- Pulls on a robot's arm from inside a gas cylinder. The force is always a pull: 46 kN in service, 62 kN when the burst disc opens.
- Datum: the face of the eye that it screws into. The eye's thread is M27 × 2, 32 mm deep.
- The other end sits in the piston, in a bore 50 mm wide whose floor is 715 mm from the datum. An M20 screw through the piston holds it, and an O-ring seals the joint.
- Between them the rod slides in a bronze bush of 50.02 mm, a gas seal and a wiper.
- The cylinder's lid comes no nearer to the eye than 97 mm.
- The eye must be tightened hard with a spanner.
- Brake dust and spray reach the outer part. Production: 150 a year.

A rod that only pulls can't buckle, so its weakest section decides. That is the 24 mm relief behind the M27 × 2 thread: 46 kN on 452 mm² gives 102 MPa, and 62 kN gives 137. In 42CrMo4 that leaves a wide margin for a load that comes with every stroke.

The relief, 5 mm long, lets the rod's shoulder pull up flat against the eye. Two flats, 46 mm across, take the spanner. They end 30 mm from the shoulder, so they never reach the wiper. The piston's end has an M20 thread 42 mm deep.

The rod is made from bright bar, ground to 49.92 mm and hard-chromed to 49.96, which leaves 0.06 mm in the bush. The chrome keeps rust and grit from spoiling the surface that the seal runs on.

The model, in build123d:

```python
"""Piston rod."""

import math
from typing import NamedTuple
from build123d import *

ARM_LENGTH = 1300
LEAN = -16
STOCK = 3
METRIC = {3: (0.5, 3.4, 5.5, 6.5, 2.5), 4: (0.7, 4.5, 7, 8, 3), 5: (0.8, 5.5, 8.5, 10, 4), 6: (1, 6.6, 10, 11, 5), 8: (1.25, 9, 13, 15, 6),
          10: (1.5, 11, 16, 18, 8), 12: (1.75, 13.5, 18, 20, 10), 14: (2, 15.5, 21, 24, 12), 16: (2, 17.5, 24, 26, 14), 20: (2.5, 22, 30, 33, 17)}
SEAL_LEAD, SEAL_SLOPE = 5, 20  # the lead-in of a tube that a seal enters: length and degrees


def polar(radius, angle):
    return radius * math.cos(math.radians(angle)), radius * math.sin(math.radians(angle))


def grid(width, height):
    return [(a * width / 2, b * height / 2) for a, b in ((1, 1), (-1, 1), (-1, -1), (1, -1))]


BALANCER_PIN_Z = 300
PISTON_Z = -224
PISTON_ROD = 50
ROD_THREAD = (27, 2, 28)
ROD_RELIEF = 5
ROD_FLATS = 46
ROD_GROUND = PISTON_ROD - 0.08
EYE_NECK = 88
WAYS = {"+X": ((1, 0, 0), (0, 1, 0)), "-X": ((-1, 0, 0), (0, 1, 0)), "+Y": ((0, 1, 0), (1, 0, 0)), "-Y": ((0, -1, 0), (1, 0, 0)),
        "+Z": ((0, 0, 1), (1, 0, 0)), "-Z": ((0, 0, -1), (1, 0, 0))}


def facing(way, x=0, y=0, z=0):
    """The plane through x, y, z that looks that way."""
    return Plane((x, y, z), x_dir=WAYS[way][1], z_dir=WAYS[way][0])


def outline(corners):
    """A closed wire through corners (a, b), rounded where they are (a, b, radius)."""
    points, runs = [Vector(*c[:2]) for c in corners], []
    for k, (p, c) in enumerate(zip(points, corners)):
        if len(c) < 3:
            runs.append((p, None, p))
            continue
        back, on = (points[k - 1] - p).normalized(), (points[(k + 1) % len(points)] - p).normalized()
        half = math.radians(back.get_angle(on)) / 2
        leg = c[2] / math.tan(half)
        runs.append((p + back * leg, p + (back + on).normalized() * (c[2] / math.sin(half) - c[2]), p + on * leg))
    edges = []
    for run, following in zip(runs, runs[1:] + runs[:1]):
        edges += [Edge.make_three_point_arc(*run)] if run[1] else []
        edges.append(Edge.make_line(run[2], following[0]))
    return Wire(edges)


def oblong(width, height, radius, at=(0, 0)):
    return outline([(at[0] + a, at[1] + b, radius) for a, b in grid(width, height)])


def prism(wire, plane, length, taper=0, edge=0):
    """The wire drawn on the plane and extruded, with draft, and with its far edge rounded."""
    with BuildPart() as part:
        extrude(Face(plane * wire), amount=abs(length), dir=plane.z_dir * math.copysign(1, length), taper=taper)
        if edge:
            fillet(part.faces().sort_by(Axis(plane.origin, plane.z_dir))[-1 if length > 0 else 0].edges(), edge)
    return part.solid()


def spun(corners, plane=Plane.XY):
    """A half section (radius, height) revolved about the plane's normal."""
    return plane * Solid.revolve(Face(Plane.XZ * outline(corners)), 360, Axis.Z)


class Flat(NamedTuple):
    """A face milled down to the plane, inside an outline."""
    name: str
    at: Plane
    edge: Wire
    over: float = STOCK
    hole: float = 0  # a cored hole in its middle

    def solids(self):
        return [prism(self.edge, self.at, self.over + 2)]


class Holes(NamedTuple):
    """Drilled holes; tapped (at the thread's major diameter) to the depth of thread, reamed, or with a counterbore (diameter, depth)."""
    name: str
    at: Plane
    points: list
    d: float
    depth: float
    thread: float = 0
    sink: tuple = ()
    ream: bool = False
    over: float = 0
    fine: float = 0

    @property
    def pitch(self):
        return self.fine or METRIC[self.d][0]

    @property
    def drill(self):
        return round(self.d - self.pitch, 2) if self.thread else round(self.d - 0.3, 1) if self.ream else self.d

    def solids(self):
        r, core, top = self.d / 2, self.drill / 2, self.over + 1
        full = self.thread or self.depth - 0.5 * self.ream
        wall = [(core, -self.depth), (core, -full), (r, -full)] if core < r else [(r, -self.depth)]
        mouth = [(r, -self.sink[1]), (self.sink[0] / 2, -self.sink[1]), (self.sink[0] / 2, top)] if self.sink else [(r, top)]
        hole = spun([(0, top), (0, -self.depth - 0.6 * core), *wall, *mouth])
        return [self.at.location * Pos(p) * hole for p in self.points]


class Groove(NamedTuple):
    """A groove in a bore or round a shaft, from the plane outward."""
    name: str
    at: Plane
    sizes: tuple  # diameter of the seat, of the groove, and its width

    def solids(self):
        seat, floor, width = self.sizes
        return [spun([(d / 2, z) for d, z in ((floor, 0), (floor, width), (2 * seat - floor, width), (2 * seat - floor, 0))], self.at)]


def tapped(name, at, points, size, thread, over=0):
    return Holes(name, at, points, size, thread + 2 * METRIC[size][0], thread, over=over)


def machine(features):
    """Takes the features out of the part being built."""
    holes = [solid for feature in features if isinstance(feature, Holes) for solid in feature.solids()]
    for solids in [*(feature.solids() for feature in features if not isinstance(feature, Holes)), holes]:
        if solids:
            add(solids, mode=Mode.SUBTRACT)


class Turned(NamedTuple):
    """A round piece from start along z: (diameter, up to) steps outside and inside, with chamfered edges; flared: a tube that seals enter at both ends."""
    start: float
    outside: list
    inside: list = []
    edge: float = 1
    flared: bool = False

    def line(self, steps, way):
        points, z = [], self.start
        for k, (d, end) in enumerate(steps):
            for near, at, first in ((k - 1, z, True), (k + 1, end, False)):
                drop = (d - steps[near][0]) / 2 * way if 0 <= near < len(steps) else self.edge
                c = (drop if drop < 1.5 * self.edge else self.edge) if drop > 0 and d else 0
                corner = [(d / 2 - way * c, at), (d / 2, at + (c if first else -c))] if c else [(d / 2, at)]
                points += corner if first else corner[::-1]
            z = end
        return [p for k, p in enumerate(points) if not k or math.dist(p, points[k - 1]) > 1e-6]

    def outer(self):
        return self.line(self.outside, 1)

    def inner(self):
        if self.flared:
            (d, end), flare = self.inside[0], SEAL_LEAD * math.tan(math.radians(SEAL_SLOPE))
            return [(d / 2 + flare, self.start), (d / 2, self.start + SEAL_LEAD), (d / 2, end - SEAL_LEAD), (d / 2 + flare, end)]
        return self.line(self.inside or [(0, self.outside[-1][1])], -1)


def turn(shape):
    """Revolves a round piece's half section in the part being built."""
    with BuildSketch(Plane.XZ) as half:
        Polygon(*shape.outer(), *shape.inner()[::-1], align=None)
    revolve(half.sketch, Axis.Z)


ROD_END = 12
BALANCER_LENGTH = round(math.dist((0, BALANCER_PIN_Z), polar(ARM_LENGTH, 90 - LEAN)))
ROD_LENGTH = BALANCER_LENGTH - EYE_NECK + PISTON_Z + ROD_END


def piston_rod(diameter):
    """From its shoulder, which is drawn tight against the eye, with thread lock."""
    return Turned(-ROD_THREAD[2], [(ROD_THREAD[0], 0), (diameter, ROD_LENGTH)], edge=1.5)


def piston_rod_cuts():
    flats = [Flat("spanner flat", facing(way, side * ROD_FLATS / 2, 0, 18), oblong(70, 24, 11), 2) for way, side in (("+X", 1), ("-X", -1))]
    return [tapped("piston screw", facing("+Z", z=ROD_LENGTH), [(0, 0)], 20, 42), Groove("thread relief", facing("+Z", z=-ROD_RELIEF), (PISTON_ROD, 24, ROD_RELIEF)), *flats]


with BuildPart() as rod:
    turn(piston_rod(ROD_GROUND))
    machine(piston_rod_cuts())

result = rod.part
```
